Job: the flange at the lower end of a vacuum vessel's neck, to which a removable refrigerator is bolted from below. Heights are from your lower face, upwards.

- The neck is stainless pipe, 88.9 mm outside, 2 mm wall. It comes from above, ends at 11 mm, and is joined for good.
- The refrigerator's flange is 146 mm across and 10 mm thick, with six 6.6 mm holes on a 128 mm circle. Its hub, 103.9 mm across, rises 7 mm into your part. An FKM O-ring of 104 x 3 mm goes round the hub.
- A heat station of 82 mm diameter must pass through your bore on its way in.

The refrigerator weighs about 14 kg with all that it carries. Inside is high vacuum, at times 30 kPa gauge, and up to 70 °C. The fitter has a spanner below and no access above. Quantity: 300 a year.

Strength hardly matters here: 30 kPa on the seal's 112 mm is 0.3 kN, plus 140 N of weight, shared by six bolts. What counts is a clean seal and bolting from one side.

So the six holes are tapped M6 right through, outside the O-ring, and no nut has to be held above. The flange is 14 mm thick, which leaves ample thread.

It is turned from hollow bar in 304, to weld to the pipe. The 84.9 mm bore matches the pipe and lets the 82 mm station by with 1.45 mm a side. On top, a socket of 89.3 mm and 3 mm depth locates the pipe. Below, a 104 mm recess, 7.5 mm deep, centres the hub and leaves 0.5 mm above it, so the flange faces meet first. A counterbore 2.25 mm deep squeezes the 3 mm cord by a quarter.

The part in CadQuery (millimetres):

```python
"""Neck flange."""

import cadquery as cq

GAP = 0.4  # play where pipe and cut, rolled or spun edges are welded or soldered
NECK_FLANGE_D = 146
NECK_FLANGE_T = 14
NECK_PCD = 128
NECK_BOLTS = 6
NECK_D, NECK_T, NECK_IN, NECK_CORD = 88.9, 2, 3, 3
HUB_D = 104
HUB_H = 7

flange = (
    cq.Workplane("XY")
    .circle(NECK_FLANGE_D / 2)
    .extrude(NECK_FLANGE_T)
    .edges("%CIRCLE")
    .chamfer(0.5)
    .faces(">Z")
    .workplane()
    .cboreHole(NECK_D - 2 * NECK_T, NECK_D + GAP, NECK_IN)
    .faces("<Z")
    .workplane()
    .circle(HUB_D / 2)
    .cutBlind(-(HUB_H + 0.5))
    # Counterbore in the face for an O-ring round a spigot: a quarter of squeeze.
    .faces("<Z")
    .workplane()
    .circle((HUB_D + 2.7 * NECK_CORD) / 2)
    .cutBlind(-0.75 * NECK_CORD)
    .faces("<Z")
    .workplane()
    .polarArray(NECK_PCD / 2, 0, 360, NECK_BOLTS)
    .hole(6)
)

result = flange
```
